Pupils change a robot's five AA cells through an opening in its lid, which is 2.5 mm thick. Design the door; it should lie flush and open with one screw. Datum: the cell box's middle, x forward, z up from the lid's underside.

- Opening: 44.6 mm wide, from the lid's rear edge at x -26.95 to x 27.05. It is 50.2 mm wide as far as x -19.8. In front, a slot 9.4 mm wide runs on to x 36.7.
- The cell box is 56.5 mm long and 46.6 mm wide outside, with walls of 1.2 mm. Its open rim lies at z 2.5, and its sides rise from there at y ±23.3.
- An M3 insert sits in the cell box at x 32, with its face at z 2.
- The body's rear wall stands at x -28.45 and ends at z 5.5.
- Beside the opening, the lid's upper side is free as far as x -17.4.
- The cells' undersides lie at z 2.05, and the cells weigh 130 g.

3,000 a year.

One screw in front means that the rear must hold itself. Two hooks at the rear corners do that: they reach about 2.8 mm over the lid, with 0.2 mm of play in height. The door goes in from below and behind, then slides forward. The hooks end at z 4.1 and so pass under the rear wall.

I mould it in ABS, 2 mm thick, so its inner face lies just under the cells and keeps them in place. The lid is 2.5 mm thick, and the door stays flush with its underside. There is 0.2 mm of play all round.

A tongue in front reaches the insert and has a 3.4 mm hole for the M3 screw. Five shallow grooves give the thumb a hold for sliding.

The hooks overhang only outward, above the plate's edge. The mould therefore just steps its parting line up under them and needs no slides.

The model, in CadQuery:

```python
"""Cell door. Lies flush in the lid, z = 0 below; it hooks over the lid at the rear and has one screw in front"""

import cadquery as cq

SHEET = 2.5
M3_CLEAR = 3.4
HOLDER_L = 56.5
HOLDER_W = 46.6
HOLDER_WALL = 1.2
LUG_X = 32
DOOR_T, DOOR_W, DOOR_PLAY, DOOR_TONGUE_W = 2, 44.2, 0.2, 9
GRIP_GROOVES, GRIP_L, GRIP_W, GRIP_DEPTH = 5, 16, 1.5, 0.5
DOOR_FRONT = HOLDER_L / 2 - HOLDER_WALL - DOOR_PLAY
HOOK_FROM, HOOK_L, HOOK_T, HOOK_REACH = -27, 7, 1.4, 3  # two hooks slide over the lid's rear edge
HOOK_Y = HOLDER_W / 2 + DOOR_PLAY + HOOK_T


def door_outline(play, rear):
    """The cell door with its tongue and the feet of its hooks, from x = rear; x counts from the holder's middle."""
    front, step = DOOR_FRONT + play, HOOK_FROM + HOOK_L + play
    y, hook_y = DOOR_W / 2 + play, HOOK_Y + play
    return (
        cq.Sketch()
        .polygon([
            (rear, -hook_y), (step, -hook_y), (step, -y), (front, -y),
            (front, y), (step, y), (step, hook_y), (rear, hook_y), (rear, -hook_y),
        ])
        .vertices(">X")
        .fillet(1 + play)
        .reset()
        .push([(LUG_X / 2, 0)])
        .slot(LUG_X, DOOR_TONGUE_W + 2 * play)
        .reset()
        .clean()
    )


outline, over = door_outline(0, -HOLDER_L / 2), SHEET + DOOR_PLAY
door = (
    cq.Workplane("XY")
    .placeSketch(outline)
    .extrude(DOOR_T)
    .cut(cq.Workplane("XY").center(LUG_X, 0).circle(M3_CLEAR / 2).extrude(DOOR_T))
)

hook = (
    cq.Workplane("YZ", origin=(HOOK_FROM, 0, 0))
    .polyline([
        (HOOK_Y - HOOK_T, DOOR_T), (HOOK_Y, DOOR_T), (HOOK_Y, over), (HOOK_Y + HOOK_REACH, over),
        (HOOK_Y + HOOK_REACH, over + HOOK_T), (HOOK_Y - HOOK_T, over + HOOK_T),
    ])
    .close()
    .extrude(HOOK_L)
)
door = door.union(hook).union(hook.mirror("XZ"))

# grooves for the thumb
grooves = (
    cq.Workplane("XY")
    .rarray(2 * GRIP_W, 1, GRIP_GROOVES, 1)
    .slot2D(GRIP_L, GRIP_W, 90)
    .extrude(GRIP_DEPTH)
)

result = door.cut(grooves)
```
